Between the front and rear legs of an outdoor play counter, whose facing sides are 198 mm apart, this piece carries one end of the middle shelf and of two bearers under it. From the middle of its upper face, the legs' 5 mm screws arrive 32 mm down and 9 mm either side of its centreline; the bearers butt on its inner face, 21 mm from the centreline, with end pilots 14 mm down at 38 and 56 mm each way along; shelf screws of 4 mm come down at 28, 66 and 86 mm each way, 3 mm outward of the centreline, and end-board screws enter the outer face, also at 21 mm, 24 mm down at 26 and 68 mm each way, all reaching 18.5 mm deep. A child may put 500 N on the shelf at any place, boxes 110 mm tall stand on a shelf 168 mm below the upper face, and 400 pieces a year go outdoors.

The child's 500 N could all land on this rail. A 42 mm square of pine, 198 mm long, then sees 500 × 198 / 4 / 12,348 = 2.0 MPa, so strength in bending is ample. The depth is there for the screws. Those from the legs run 32 mm down, well below the bearers' screws at 14 mm, and boxes below still have 126 mm.

The legs' screws hold in end grain, which grips poorly, so their 3.3 mm pilots run 39 mm deep. If the child steps beside a leg, the two screws there share the load at about 250 N each.

The bearers are screwed on through the rail, in 5.5 mm holes countersunk from outside so that the end boards lie flat. Pilots for the shelf and end boards are 2.6 mm wide and 19 mm deep. The rail is sawn from planed square, drilled in a jig and varnished.

The part in CadQuery (millimetres):

```python
"""Middle end rail."""

import cadquery as cq

WIDTH = 770
BOARD_T = 12
BOARD_W = 92
BAR, BAR_R = 42, 3  # planed square for legs and rails
BEARER_H = 28  # planed batten under the middle shelf
SEAM = 2  # room for each board to swell, half on each side
PITCH = BOARD_W + SEAM
INNER_D = 3 * PITCH
LEG_X, LEG_Y = WIDTH / 2 - BOARD_T - BAR / 2, (INNER_D - BAR) / 2
END_RAIL_L = 2 * LEG_Y - BAR
BEARER_Y = PITCH / 2
PILOT_D = 2.6
PILOT_L = 19
RAIL_SCREW_D = 5
RAIL_CLEAR_D = 5.5
RAIL_PILOT_D = 3.3
RAIL_PILOT_L = 39
SINK = 0.5  # heads lie so far below the face
RAIL_SINK_D = 2 * (RAIL_SCREW_D + SINK)
ROW_DEPTH = 24  # the cladding's screws, from a rail's edge
SHELF_SCREW_X, SHELF_EDGE, TONGUE_PAIR = 355, 18, 20  # down through the shelves into the end rails
BOTH = (-1, 1)
PAIR = 9
MIDDLE_END_JOINT = [(s * PAIR, -32) for s in BOTH]  # below a bearer's
BEARER_JOINT = [(s * PAIR, BEARER_H / 2) for s in BOTH]
SHELF_ACROSS = BOARD_W / 2 - SHELF_EDGE
TONGUE_ACROSS = (-SHELF_ACROSS, TONGUE_PAIR - SHELF_ACROSS)

# on the back face, as (z, x)
END_BOARD_PILOTS = [(-ROW_DEPTH, s * x) for s in BOTH for x in (LEG_Y - PITCH, 2 * PITCH - LEG_Y)]
BEARER_SCREWS = [(-depth, s * BEARER_Y + x) for s in BOTH for x, depth in BEARER_JOINT]
# on the top face, as (x, y)
SHELF_END_PILOTS = [(s * x, SHELF_SCREW_X - LEG_X)
                    for s in BOTH for x in (SHELF_ACROSS, *(PITCH + y for y in TONGUE_ACROSS))]

back = cq.Workplane("ZX", origin=(0, BAR / 2, 0))
top = cq.Workplane("XY")

rail = (
    cq.Workplane("XY", origin=(0, 0, -BAR))
    .box(END_RAIL_L, BAR, BAR, centered=(True, True, False))
    .edges("|X")
    .fillet(BAR_R)
)

for s in BOTH:
    end = cq.Workplane(cq.Plane(origin=(s * END_RAIL_L / 2, 0, 0), xDir=(0, s, 0), normal=(s, 0, 0)))
    rail = rail.copyWorkplane(end).pushPoints(MIDDLE_END_JOINT).hole(RAIL_PILOT_D, RAIL_PILOT_L)

result = (
    rail
    .copyWorkplane(back).pushPoints(END_BOARD_PILOTS).hole(PILOT_D, PILOT_L)
    .copyWorkplane(top).pushPoints(SHELF_END_PILOTS).hole(PILOT_D, PILOT_L)
    .copyWorkplane(back).pushPoints(BEARER_SCREWS).cskHole(RAIL_CLEAR_D, RAIL_SINK_D, 90)
)
```
